- Holds seven contacts in the back of a 400 V, 32 A charging socket while a plug is pushed in with up to 100 N.
- Datum: the socket's rear seats, with X and Y from its centre, in mm.
- Five large contacts at (0, 0), (±16, 0) and (±8, −13.9); two small ones at (±8, 11.2).
- Each has a collar, 10.6 or 6.8 across, whose back lies 3.5 in front of the datum in a bore of 11.1 or 7.3. Its barrel, 6.4 or 3.4 across, ends 7.5 behind the datum in a soldered lead.
- Socket bosses with 2.5 mm screw holes: (0, 17.5) and (±19.5, −12).
- Two lock screws with 5.5 mm heads are driven from behind afterwards, at (±10, 24.6).
- Socket and retainer together pass through a 61 mm hole in the lid.
- Inside a sealed housing outdoors, at −25 to +50 °C outside.
- 20,000 needed a year.

One moulding holds all seven contacts with three screws, each taking about 100 / 3 = 33 N as the plug goes in. It touches live parts, so it is flame-retardant nylon; 30% glass keeps it stiff. Injection moulding forms the seven bores with plain core pins.

- **Spigots** reach 3.5 mm forward from a 2.5 mm plate and stop the collars. They have 0.2 mm a side in the socket's bores, so they also line the plate up.
- **Shrouds** stand 7 mm behind the plate and end 2 mm beyond the barrels, covering the soldered ends. Behind the plate, they lengthen the surface path between neighbouring large contacts from 16 − 6.4 = 9.6 mm to about 27 mm.
- **Bores** clear the barrels by about 0.2 mm a side at the collars and widen to the rear, where the core pins leave.
- **Outline:** a 56.6 mm circle passes the lid's hole. Its flat, 21.3 mm above centre, leaves the lock screws free; a full circle would cover them.

The model, in build123d:

```python
"""Retainer. Z points to the rear, and the socket's rear seats lie at Z = 49.5 (RETAINER_Z)."""

import math
from build123d import *

DRAFT = 0.6
PLAY = 0.2
WELL_D = 51.8
WELL_FLAT = 18.9
WELL_WALL = 2.6
POWER = {"L1": (-16, 0), "L2": (-8, -13.9), "L3": (8, -13.9), "N": (16, 0)}  # from the front, N and CP are on the left
EARTH, PILOT = {"PE": (0, 0)}, {"CP": (8, 11.2), "PP": (-8, 11.2)}
POWER_SIZES = dict(mouth=16, tube=13.8, pin=6, sleeve=8.6, collar=10.6, barrel=6.4, wire=3.6, slit=1, land=4, relief=22)
EARTH_SIZES = POWER_SIZES | dict(mouth=13.5)  # earth makes first, the pilots last
PILOT_SIZES = dict(mouth=18.5, tube=9.3, pin=3, sleeve=4.8, collar=6.8, barrel=3.4, wire=1.2, slit=0.6, land=4, relief=17)
POLES = [(POWER.values(), POWER_SIZES), (EARTH.values(), EARTH_SIZES), (PILOT.values(), PILOT_SIZES)]
COLLAR_Z = 43.5
COLLAR_T = 2.5
RETAINER_Z, RETAINER_T, SHROUD_Z = 49.5, 2.5, 59
RETAINER_SCREWS = [(0, 17.5), (19.5, -12), (-19.5, -12)]


def post(d, wide, narrow, angle=DRAFT):
    """A drafted boss or core pin on the Z axis."""
    h = abs(narrow - wide)
    return Solid.make_cone(d / 2, d / 2 - h * math.tan(math.radians(angle)), h, Plane((0, 0, wide), z_dir=(0, 0, narrow - wide)))


def well(grow):
    """The Type 2 outline: a circle with its flat on top."""
    with BuildSketch() as face:
        Circle(WELL_D / 2 + grow)
        with Locations((0, WELL_FLAT + grow)):
            Rectangle(WELL_D, 20, align=(Align.CENTER, Align.MIN), mode=Mode.SUBTRACT)
    return face.face()


with BuildPart() as retainer:
    with BuildSketch(Plane.XY.offset(RETAINER_Z)):
        add(well(WELL_WALL - PLAY))
        with Locations(*RETAINER_SCREWS):
            Circle(3.2 / 2, mode=Mode.SUBTRACT)
    extrude(amount=RETAINER_T)
    for places, size in POLES:
        with Locations(*places):
            add([post(size["collar"] + 0.1, RETAINER_Z, COLLAR_Z + COLLAR_T), post(size["barrel"] + 4, RETAINER_Z + 1, SHROUD_Z)])
            add(post(size["barrel"] + 0.7, SHROUD_Z, COLLAR_Z), mode=Mode.SUBTRACT)

result = retainer.part
```
